Design the bottom half of a pool robot: it holds at least 1.5 litres of dirt, lets in 9.6 m³/h from below and carries the wheels. Heights are from the pool floor, x and y from the robot's middle.

- Shell: seam at 64, 420 long, 208 wide by the wheels, 254 amidships; wall 3.4, with a round-topped notch over each axle end, 21.5 wide at the seam and up to 72.5.
- Axles: 8 mm, at x ±146, height 61.5. Wheels, 123 across, start at y ±107.5.
- Filter: lies at 57.5; its skirt is 263 x 183 inside.
- Two side latches: hooks at x ±24.5 to ±33, y ±123, height 44, holding up 37 N per latch; their tabs reach down to 30. They swing on pins along x at y ±110, height 110.5.
- Two inlet flaps: 132 long, x ±59.5 to ±96, closing at 30; screws at x ±89.5, y 0 and ±48.
- Brush: back 10.4 x 172, seated at 15 across the middle; screws at y 0 and ±60.
- Ballast bars: x ±166, height 25, screws at y ±55.
- Six 25 mm drain valves under the floor; four 30 mm strainers.

Chlorine, sun, sand. 40,000 a year.

The dirt needs its own well, so I stand a wall inside the tray, about 258 x 178 mm inside and 44 mm deep. That leaves 1.9 litres after the inlets. Its top edge carries the filter, and the filter's skirt laps its outside.

Two slots of 18 x 124 mm let the water in at about 0.6 m/s. Their throats rise to 30 mm, so about the first 0.6 litres of settled dirt lie below the flaps' seats. The floor runs 10 mm above the pool's, with a groove across it for the brush.

Under each latch the side is arched, with a skirt ending at 44 mm. Its hook seats slope up outward by 10°, a little flatter than the latch's swing there, so the load draws the hooks shut. Ears rise past the seam to hold the axles, with bosses out to y 106.2, just short of the wheels.

ASA stands sun and chlorine. It is injection moulded with a 3.4 mm skin and sides leaning 3° for draft; only the axle bosses need slides.

CAD program (FreeCAD, mm):

```python
"""Tray."""

import math

import FreeCAD as App
import Part
from FreeCAD import Vector

LENGTH = 420
SKIN, WALL = 3.4, 3  # wall of shell and tray, and of the other mouldings
SEAM_Z = 64  # shell on tray
SIDE_Y = 104  # side wall at the seam, beside the wheels
CORNER = (10, 24)  # chamfer at the four corners, along and across
AXLE_X, WHEEL_R = 146, 61.5
SIGNS = (-1, 1)
QUARTERS = [(sx, sy) for sx in SIGNS for sy in SIGNS]
PILOT_SMALL = 2.3
PILOT_LARGE = 2.8
PIN_DRAFT = 0.6
BODY_ROWS = [
    (0, 71, 185.5, 112.5, 157.5, 115, 146, 124, 128, 127),
    (20, 71, 184, 112.5, 155, 115, 144, 123.5, 127.5, 126.5),
    (35, 70.5, 181, 112, 151, 114.5, 140.5, 122, 126.5, 125),
    (45, 70.5, 178.5, 110, 148.5, 112.5, 138.5, 120.5, 126.5, 123.5),
    (55, 70, 175.5, 104.5, 148.5, 107.5, 138, 118, 127.5, 121),
    (65, 69.5, 172, 96.5, 150.5, 99.5, 139, 112.5, 130.5, 116),
    (75, 69, 168.5, 88.5, 152.5, 92, 141, 105.5, 134.5, 109.5),
    (85, 68.5, 165, 84, 152.5, 87, 142, 101, 136, 105),
    (95, 68, 161, 82.5, 150, 85, 141.5, 100, 135.5, SIDE_Y),
    (110, 67, 155, 81.5, 144, 84.5, 139, 100, 133, SIDE_Y),
    (130, 65, 145, 78.5, 134.5, 83, 134, 100.5, 128, SIDE_Y),
    (150, 62, 132, 74, 123, 81, 126, 101, 120, SIDE_Y),
    (170, 59, 116, 68, 108, 78.5, 116.5, 101.5, 110, SIDE_Y),
    (185, 55, 99, 63, 93.5, 76, 104, 102.3, 98.5, SIDE_Y),
    (194, 52, 84.5, 60, 83, 73, 93, 102.8, 89.5, SIDE_Y),
    (203, 48, 78, 54, 77.8, 64, 78.5, 103.3, 77.5, SIDE_Y),
    (210, 48, 64, 54, 64, 64, 64, SIDE_Y, 63, SIDE_Y),
    (214, 48, 55, 54, 55, 64, 55, 104.5, 54, SIDE_Y),
]
SKIRT_DROP = 34
LATCH_Y = 134
HOOK_X = (24.5, 33)
HOOK_Y = 121.5
HOOK_SLOPE = 10
FLOOR_Z = 10
SKIRT_Z, ARCH_HALF, BAY_Y = 44, (58.5, 55), (113.5, 104)  # the arch under each latch, and the wall behind it
NOSE = [(209, 42, 30), (176, FLOOR_Z, 30)]  # the ends seen from the side: x, z, radius
PANEL_TOP, PANEL_LEAN, PANEL_HALF = (205.5, 44), 44, 80  # the sunk panel in each end
EAR_R, EAR_Y, AXLE_BOSS_Y = 10.5, 99.3, 106.2
BULKHEAD_X, BULKHEAD_Y, FILTER_Z = 130, 90, 57.5  # the walls round the dirt, which the filter lies on
INLET_X, INLET_W, INLET_HALF, INLET_Z = 72, 18, 62, 30
BAR_X, BAR_SCREWS = 89.5, (-48, 0, 48)  # clamps an inlet flap
BRUSH_HALF, BRUSH_Z, BRUSH_SCREWS = 5.7, 15, (-60, 0, 60)
BALLAST_X = 166
BALLAST_Z = 25
BALLAST_SCREW = 55
DRAIN_X = 146
WELL_DRAIN = (110.5, 24)
DRAINS = [*[(s * DRAIN_X, 0) for s in SIGNS], *[(sx * WELL_DRAIN[0], sy * WELL_DRAIN[1]) for sx, sy in QUARTERS]]
STRAINER = (30, 21, 2.5, 11)  # G1 filter washer, which keeps the dirt out of a drain: outside, bore, thickness, height
TAB_X = 168  # lugs that guide the shell on
AXLE_D = 8

ALONG_Y = App.Rotation(Vector(-1, 0, 0), Vector(0, 0, 1), Vector(0, 1, 0), "ZXY")  # its y is up
ALONG_X = App.Rotation(Vector(0, 1, 0), Vector(0, 0, 1), Vector(1, 0, 0), "ZXY")  # its y is up


def tan(degrees):
    return math.tan(math.radians(degrees))


def polar(r, degrees):
    return r * math.cos(math.radians(degrees)), r * math.sin(math.radians(degrees))


def turned(profile, origin, rotation=App.Rotation()):
    """A profile of (radius, height), revolved about the upright axis and then placed."""
    points = [Vector(r, 0, z) for r, z in profile]
    body = Part.Face(Part.makePolygon([*points, points[0]])).revolve(Vector(0, 0, 0), Vector(0, 0, 1), 360)
    body.Placement = App.Placement(origin, rotation)
    return body


def post(x, y, z0, z1, d, draft=1.0):
    """A boss or a cored hole: d across at z1, growing toward its root at z0."""
    return turned([(0, z0), (d / 2 + abs(z1 - z0) * tan(draft), z0), (d / 2, z1), (0, z1)], Vector(x, y, 0))


def pilot(x, y, z0, z1, d):
    """A cored hole for a thread-forming screw, with its mouth at z0."""
    return post(x, y, z0, z1, d + 0.1 - 2 * abs(z1 - z0) * tan(PIN_DRAFT), PIN_DRAFT)


def outline(points, radius=0.0, inset=0.0, z=0.0):
    """A polygon with rounded corners, drawn in by an inset; a third number at a point is that corner's own radius."""
    if sum(a[0] * b[1] - a[1] * b[0] for a, b in zip(points, [*points[1:], points[0]])) < 0:
        points = points[::-1]
    corners = []
    for a, p, b in zip([points[-1], *points[:-1]], points, [*points[1:], points[0]]):
        u = Vector(p[0] - a[0], p[1] - a[1], 0).normalize()
        v = Vector(b[0] - p[0], b[1] - p[1], 0).normalize()
        inward = Vector(-u.y - v.y, u.x + v.x, 0)
        reach = 1 + u.dot(v)
        r = p[2] if len(p) == 3 else radius
        if r:
            # the centre of a rounded corner stays put when the outline is drawn in
            centre = Vector(p[0], p[1], z) + inward * (r / reach)
            r -= inset
            inward.normalize()
            corners.append([centre - Vector(-u.y, u.x, 0) * r, centre - inward * r, centre - Vector(-v.y, v.x, 0) * r])
        else:
            corners.append([Vector(p[0], p[1], z) + inward * (inset / reach)])
    edges = []
    for c, following in zip(corners, [*corners[1:], corners[0]]):
        if len(c) == 3:
            edges.append(Part.Arc(*c).toShape())
        edges.append(Part.LineSegment(c[-1], following[0]).toShape())
    return Part.Wire(edges)


def raised(points, z0, z1, draft=1.0, at=App.Placement(), radius=0.0):
    """An outline at z0, extruded to z1 and drawing in by the draft."""
    height = z1 - z0
    base = outline(points, radius)
    if draft:
        body = Part.makeLoft([base, outline(points, radius, abs(height) * tan(draft), height)], True, True)
    else:
        body = Part.Face(base).extrude(Vector(0, 0, height))
    body.Placement = at * App.Placement(Vector(0, 0, z0), App.Rotation())
    return body


def block(x0, x1, y0, y1, z0, z1, radius=0.0, draft=1.0):
    """A rib, pad or pocket with its root at z0."""
    return raised([(x0, y0), (x1, y0), (x1, y1), (x0, y1)], z0, z1, draft, radius=radius)


def ends(shape):
    """A feature and its twin, turned half round the upright axis."""
    return [shape, shape.rotated(Vector(0, 0, 0), Vector(0, 0, 1), 180)]


def both_sides(points):
    """Half an outline, from the bottom to the top of its right side, and its mirror image."""
    return [*points, *[(-p[0], *p[1:]) for p in reversed(points) if p[0]]]


def body_row(x):
    """The creases at any x, on curves that pass through the rows and never overshoot them."""
    k = min(sum(r[0] <= abs(x) for r in BODY_ROWS), len(BODY_ROWS) - 1) - 1

    def rate(i, c):
        return (BODY_ROWS[i + 1][c] - BODY_ROWS[i][c]) / (BODY_ROWS[i + 1][0] - BODY_ROWS[i][0])

    def slope(i, c):
        if i in (0, len(BODY_ROWS) - 1):
            return rate(i - 1, c) if i else 0
        p, q = rate(i - 1, c), rate(i, c)
        return 2 * p * q / (p + q) if p * q > 0 else 0

    a, b = BODY_ROWS[k], BODY_ROWS[k + 1]
    h = b[0] - a[0]
    t = (abs(x) - a[0]) / h
    v = [(1 + 2 * t) * (1 - t) ** 2 * a[c] + t * (1 - t) ** 2 * h * slope(k, c) + t * t * (3 - 2 * t) * b[c] + t * t * (t - 1) * h * slope(k + 1, c)
         for c in range(1, 10)]
    return [Vector(x, 0, v[1]), *[Vector(x, v[i], v[i + 1]) for i in (0, 2, 4, 6)], Vector(x, v[8] + SKIRT_DROP * tan(3), SEAM_Z - SKIRT_DROP)]


def hook_z(y):
    """Height of the skirt's sloping underside, where it bears on a hook."""
    return SKIRT_Z + (y - HOOK_Y) * tan(HOOK_SLOPE)


def seam_plan(z, inset):
    """The seam's outline, drawn in by an inset."""
    curve = []
    for x in range(0, 113, 8):
        slope = (body_row(x + 1)[5].y - body_row(x - 1)[5].y) / 2
        curve.append((x, body_row(x)[5].y - SKIRT_DROP * tan(3) - inset * math.hypot(1, slope)))
    end, side = LENGTH / 2 - inset, SIDE_Y - inset
    corner = [(end - CORNER[0] + 0.3 * inset, side), (end, side - CORNER[1] + 0.8 * inset)]
    edges = []
    for s in SIGNS:
        spline = Part.BSplineCurve()
        spline.interpolate([*[Vector(-s * x, s * y, z) for x, y in reversed(curve[1:])], *[Vector(s * x, s * y, z) for x, y in curve]])
        edges.append(spline.toShape())
        edges += Part.makePolygon([*[Vector(s * x, s * y, z) for x, y in (curve[-1], *corner)],
                                   *[Vector(s * x, -s * y, z) for x, y in (*corner[::-1], curve[-1])]]).Edges
    return Part.Wire(edges)


def tray_blank(depth):
    """The seam's outline carried down to the floor with 3 degrees of draft."""
    return Part.makeLoft([seam_plan(z, depth + (SEAM_Z - z) * tan(3)) for z in (FLOOR_Z + depth, SEAM_Z + depth)], True, True)


def latch_bay(depth):
    """The hollow between the legs under one latch."""
    sections = []
    for z, half, out in ((FLOOR_Z - 2, ARCH_HALF[0] + 1, 0), (SEAM_Z + 8, ARCH_HALF[1] - 2, 1.8)):
        half, middle, side = half + depth, BAY_Y[0] + out - depth, BAY_Y[1] + 2.2 * out - 1.3 * depth
        arc = Part.Arc(Vector(-half, side, z), Vector(0, middle, z), Vector(half, side, z)).toShape()
        sides = Part.makePolygon([Vector(half, side, z), Vector(half, 140, z), Vector(-half, 140, z), Vector(-half, side, z)])
        sections.append(Part.Wire([arc, *sides.Edges]))
    return Part.makeLoft(sections, True, True)


def tub(depth):
    """The tray's outside, or the room that lies a wall's depth inside it."""
    (x0, z0, r0), (x1, z1, r1) = NOSE
    profile = [(x1 - depth * 0.55, z1 + depth - 0.01, r1 - depth), (x0 - depth, z0 + depth * 0.25, r0 - depth),
               (LENGTH / 2 + 1.5 - depth, SEAM_Z + 12)]
    lean = tan(PANEL_LEAN)
    panel = App.Placement(Vector(PANEL_TOP[0], 0, PANEL_TOP[1]),
                          App.Rotation(Vector(0, 1, 0), Vector(lean, 0, 1), Vector(1, 0, -lean), "ZXY"))
    sunk = raised(both_sides([(PANEL_HALF + depth * 0.4, -70), (PANEL_HALF + depth * 0.4, depth * 0.4, 18)]), -depth, 9 - depth, -45, panel)
    body = tray_blank(depth).common(raised(both_sides(profile), -140, 140, 0, App.Placement(Vector(0, 0, 0), ALONG_Y)))
    body = body.cut([*ends(latch_bay(depth)), *ends(sunk)])
    body = body.cut(block(-BRUSH_HALF - depth, BRUSH_HALF + depth, -130, 130, FLOOR_Z - 1, BRUSH_Z + depth, 0, 2))
    return body.removeSplitter()


def inlet(grow=0.0, z0=FLOOR_Z - 1, z1=INLET_Z + 1):
    half = INLET_W / 2 + grow
    return block(INLET_X - half, INLET_X + half, -INLET_HALF - grow, INLET_HALF + grow, z0, z1, 4 + grow)


def axle_bore(y0, y1):
    return turned([(0, y0), (AXLE_D / 2 + 0.08, y0), (AXLE_D / 2 + 0.08 + (y1 - y0) * tan(0.5), y1), (0, y1)], Vector(0, 0, WHEEL_R), ALONG_Y)


def tray_holes():
    """Inlets, drains and the brush's screw holes, all sunk from below."""
    cuts = [*ends(inlet()), *[pilot(0, y, BRUSH_Z - 1, BRUSH_Z + 10, PILOT_SMALL) for y in BRUSH_SCREWS]]
    for x, y in DRAINS:
        cuts.append(post(x, y, FLOOR_Z - 1, FLOOR_Z + SKIN + 1, 4))
        cuts += [post(x + dx, y + dy, FLOOR_Z - 1, FLOOR_Z + SKIN + 1, 5.4) for dx, dy in (polar(7.6, 60 * k) for k in range(6))]
    return cuts


def make_tray():
    floor, grip, brim = FLOOR_Z + SKIN - 0.5, STRAINER[0] / 2 - 0.2, FLOOR_Z + SKIN + STRAINER[2] + 0.5
    socket = [(grip, floor), (grip + 1.9, floor), (grip + 1.8, brim), (grip + 0.5, brim), (grip, brim - 0.6)]  # grips a strainer
    along_y = App.Placement(Vector(0, 0, 0), ALONG_Y)
    along_x = App.Placement(Vector(0, 0, 0), ALONG_X)
    mid_skin = tub(SKIN / 2)

    skirt = tray_blank(0).common(Part.makeBox(2 * ARCH_HALF[0], 40, SEAM_Z, Vector(-ARCH_HALF[0], 100, 0)))
    skirt = skirt.common(latch_bay(1))
    skirt = skirt.cut(Part.makeLoft([seam_plan(FLOOR_Z - 2, WALL), seam_plan(SEAM_Z + 1, WALL + 1)], True, True))
    arch = [(ARCH_HALF[0] + 0.6, FLOOR_Z - 3), (ARCH_HALF[1] + 0.4, SKIRT_Z, 11)]
    skirt = skirt.cut(raised(both_sides(arch), 108, 140, 0, along_y))
    seat = [(HOOK_Y - 5, hook_z(HOOK_Y - 5)), (LATCH_Y, hook_z(HOOK_Y - 5)), (LATCH_Y, hook_z(LATCH_Y))]  # for a hook
    skirt = skirt.cut([raised(seat, *sorted((s * (HOOK_X[0] - 1.2), s * (HOOK_X[1] + 1.2))), 0, along_x) for s in SIGNS])
    skirt = skirt.removeSplitter()

    # one end's throat and bosses
    ribs = inlet(2.6, floor, INLET_Z).fuse([
        block(BAR_X - 1.2, BAR_X + 1.2, -INLET_HALF, INLET_HALF, floor, INLET_Z),
        *[post(BAR_X, y, floor, INLET_Z, 6.2) for y in BAR_SCREWS],
        *[post(BALLAST_X, s * BALLAST_SCREW, floor, BALLAST_Z, 8) for s in SIGNS],
    ]).removeSplitter()
    ribs = ribs.cut([
        *[pilot(BAR_X, y, INLET_Z + 1, floor + 2, PILOT_SMALL) for y in BAR_SCREWS],
        *[pilot(BALLAST_X, s * BALLAST_SCREW, BALLAST_Z + 1, floor + 0.5, PILOT_LARGE) for s in SIGNS],
    ])
    ribs = ribs.common(mid_skin)

    # holds the dirt
    x, y = BULKHEAD_X + 1.6, BULKHEAD_Y + 1.6
    well = block(-x, x, -y, y, floor, FILTER_Z, 6, PIN_DRAFT)
    well = well.cut(block(2.7 - x, x - 2.7, 2.7 - y, y - 2.7, FILTER_Z + 1, floor - 1, 3.3, PIN_DRAFT))
    well = well.common(mid_skin)

    ear = raised(both_sides([(EAR_R + 0.2, SEAM_Z - 4), (EAR_R, WHEEL_R + EAR_R, EAR_R - 0.1)]), EAR_Y + 1.4, SIDE_Y - 0.5, 0, along_y)
    ear = ear.fuse(turned([(0, SIDE_Y - 2), (8, SIDE_Y - 2), (7.5, AXLE_BOSS_Y), (0, AXLE_BOSS_Y)], Vector(0, 0, WHEEL_R), ALONG_Y))
    ear = ear.removeSplitter()

    lug = raised([(94, floor), (100, floor), (SIDE_Y - 2, SEAM_Z - 1), (SIDE_Y - SKIN - 0.3, SEAM_Z - 0.2),
                  (SIDE_Y - SKIN - 0.6, SEAM_Z + 4), (SIDE_Y - SKIN - 2.2, SEAM_Z + 8), (96, SEAM_Z + 8)], -5, 5, 0, along_x)
    lug = lug.common(block(-1.6, 1.6, 85, 110, floor - 1, SEAM_Z + 9, 0, 0.5))

    tray = tub(0).cut(tub(SKIN))
    tray = tray.fuse([*ends(skirt), *ends(ribs), well]).removeSplitter()
    tray = tray.fuse([post(0, y, BRUSH_Z + 1, BRUSH_Z + 12.5, 6.4) for y in BRUSH_SCREWS]).removeSplitter()
    tray = tray.fuse([turned(socket, Vector(sx * WELL_DRAIN[0], sy * WELL_DRAIN[1], 0)) for sx, sy in QUARTERS]).removeSplitter()
    for s in SIGNS:
        tray = tray.fuse([*ends(ear.translated(Vector(s * AXLE_X, 0, 0))), *ends(lug.translated(Vector(s * TAB_X, 0, 0)))]).removeSplitter()
        tray = tray.cut(ends(axle_bore(EAR_Y - 3, AXLE_BOSS_Y + 1).translated(Vector(s * AXLE_X, 0, 0))))
    return tray.cut(tray_holes()).removeSplitter()


result = make_tray()
Part.show(result)
```
